The weeding arm of a mower turns on a short shaft. This part holds the shaft's bearings on a 3 mm steel plate, with a gearbox behind the plate. The datum is the plate's front face on the shaft's axis; x points along the plate.
- Two bearings, 15 × 24 × 5 mm, at 0 to 5 and 12.5 to 17.5 mm, with a loose spacer between their outer rings.
- The plate has a 20.5 mm hole, so it backs the rear bearing.
- Gearbox screws, M3, at x 11 and -28, y ±13. Two more M3 bolts at x 13, y ±20.
- The arm's link sweeps past 19.5 mm above the plate.
- A hard push on the arm loads either bearing with 860 N across the axis.
- Outdoors, 50 a year.

Both bearings must share one axis, so their seat is a single 24 mm bore, cut from the underside in one set-up. I mill the block from aluminium 6061-T6.

The bore is 17.5 mm deep, exactly the two bearings and the spacer. It ends at a lip with a 20.5 mm opening. The outer rings are thus held between lip and plate, without circlips. At 860 N the seat sees 860 / (24 × 5) = 7 MPa, which is little for aluminium.

The boss round the bore is 28 mm across and ends 18.9 mm above the plate, 0.6 mm under the link.

A flange 4 mm thick spreads the load over all six screws. The gearbox's four pass through block and plate, so they clamp the whole stack. The flange is 49 mm wide at the two outer bolts and narrows to 34 mm behind them.

The part in build123d (millimetres):

```python
"""Bearing block. The plate's front face lies at z = -21.5 (WING_Z), so the origin is on the shaft's axis, 21.5 mm above the plate."""

from build123d import *

SWING_BEARINGS = (-9, -21.5)
WING_Z = -21.5
BLOCK_X, BLOCK_BOSS, BLOCK_FLANGE, BLOCK_TOP = (-32, 18), 28, 4, -2.6
BLOCK_BOLTS = [(13, -20), (13, 20)]
GEARBOX_HOLES = [(x, y) for x in (11, -28) for y in (-13, 13)]
BLOCK_BORES = (20.5, 24)
CLEAR = {2.2: 2.6, 2.5: 2.9, 2.9: 3.4, 3: 3.4, 3.5: 4, 4: 4.5, 4.2: 4.8, 5: 5.5}


def post(xy, d, z, mode=Mode.ADD):
    """Feature: an upright round from z[0] to z[1]."""
    add(Solid.make_cylinder(d / 2, z[1] - z[0], Plane((*xy, z[0]))), mode=mode)


def lead_in(point, way, d, size=0.6):
    """Feature: the chamfer at a hole's mouth."""
    add(Solid.make_cone(d / 2 + size, d / 2 - size, 2 * size, Plane(point, z_dir=way)), mode=Mode.SUBTRACT)


def block_plan():
    with BuildSketch() as plan:
        side = [(BLOCK_X[0], 17), (-2, 17), (7, 24.5), (BLOCK_X[1], 24.5)]
        Polygon(*((x, -y) for x, y in side), *side[::-1], align=None)
        fillet(plan.vertices().filter_by_position(Axis.X, -3, -1), 7)
        fillet([v for v in plan.vertices() if abs(v.Y) > 24 or v.X < BLOCK_X[0] + 1], 4)
    return plan.sketch


with BuildPart() as housing:
    extrude(Pos(0, 0, WING_Z) * block_plan(), amount=BLOCK_FLANGE)
    post((0, 0), BLOCK_BOSS, (WING_Z, BLOCK_TOP))
    for d, end in zip(BLOCK_BORES, (BLOCK_TOP, SWING_BEARINGS[0] + 5)):
        post((0, 0), d, (WING_Z, end), Mode.SUBTRACT)
    lead_in((0, 0, WING_Z), (0, 0, 1), BLOCK_BORES[-1], 0.3)
    with Locations(*((x, y, WING_Z + BLOCK_FLANGE) for x, y in (*GEARBOX_HOLES, *BLOCK_BOLTS))):
        Hole(CLEAR[3] / 2)

result = housing.part
```
